A door frame with baskets rolls the last 50 mm of its travel on four small rollers with level axles. Design the tyre that goes round the bearings.

- Two 696 ball bearings per roller (6 × 15 × 5 mm), with a 6 mm steel spacer clamped between their inner rings.
- The axle lies 10.1 mm from the surface of the steel rail it runs on. The rail is 20 mm wide, with 1.5 mm corner radii.
- A 2 mm steel lip stands up along the rail's back edge. The frame's weight pulls this lip against the roller's rear face, with a running gap of 0.2 mm when unloaded.
- Largest load on one roller: 220 N.
- Quiet running, no grease, damp air.
- 12,000 rollers a year.

At 12,000 a year a mould pays, and acetal runs quietly and dry on painted steel, both on the tread and where the lip rubs the rear face. The tyre is 20 mm in diameter, which leaves 0.1 mm to the rail, and 18.6 mm long, so it covers nearly all of the rail's flat.

Each bearing presses into a 14.85 mm seat, 0.15 mm under its outside diameter, past a 0.4 mm lead-in. Between the seats is a land of 13.2 mm bore and 5.8 mm length. That is 0.2 mm shorter than the spacer, so tightening the axle clamps the inner rings on the spacer and doesn't squeeze the bearings against the land.

The land's bore opens by 1° each way from its middle, where the mould's two core pins meet. The outside is a straight cylinder, and the front edge is rounded to 1 mm. Even 0.6° of draft on the tread would take 0.2 mm off the radius at the front, so on the flat rail the tyre would bear only on a strip about 4 mm wide near its rear. At 220 N the peak pressure there would be about 100 MPa, against under 40 MPa for the straight tread, and acetal that stands loaded like this creeps into flats and runs noisily. Acetal shrinks about 2% away from the cavity, so the tyre comes out without draft.

The model, in CadQuery:

```python
"""Roller. Tyre pressed onto two ball bearings, with a land between them; the rail's lip runs on its back face, at z = 0."""

import math

import cadquery as cq

PLAY = 0.2
TUBE = 20
RUNNER_Y = 24.5
ROLLER_D = 20
INNER_RING, OUTER_RING = (6, 8.9, 5), (9.2, 15, 5)  # bore, outside, width of bearing 696
LAND_D, SEAT_GRIP, SEAT_LEAD = 13.2, 0.15, 0.4  # the land between the two bearings, and their press fit
SPACER = (6.1, 9, 6)
BEARING_Z = [SPACER[2], 2 * SPACER[2] + INNER_RING[2]]
ROLLER_FOOT = RUNNER_Y - TUBE + PLAY
ROLLER_L = sum(BEARING_Z) + INNER_RING[2] - 2 * ROLLER_FOOT

seat = (OUTER_RING[1] - SEAT_GRIP) / 2
middle = ROLLER_L / 2
half_land = (SPACER[2] - PLAY) / 2
land_edge = LAND_D / 2 + half_land * math.tan(math.radians(1))  # the land opens by 1 degree each way

result = (
    cq.Workplane("XZ")
    .polyline(
        [
            (ROLLER_D / 2, 0),
            (ROLLER_D / 2, ROLLER_L),  # no draft, so that the whole tread bears on the rail
            (seat + SEAT_LEAD, ROLLER_L),
            (seat, ROLLER_L - SEAT_LEAD),
            (seat, middle + half_land),
            (land_edge, middle + half_land),
            (LAND_D / 2, middle),
            (land_edge, middle - half_land),
            (seat, middle - half_land),
            (seat, SEAT_LEAD),
            (seat + SEAT_LEAD, 0),
        ]
    )
    .close()
    .revolve(360, (0, 0), (0, 1))
    .faces(">Z")
    .edges(cq.selectors.RadiusNthSelector(-1))
    .fillet(1)
)
```
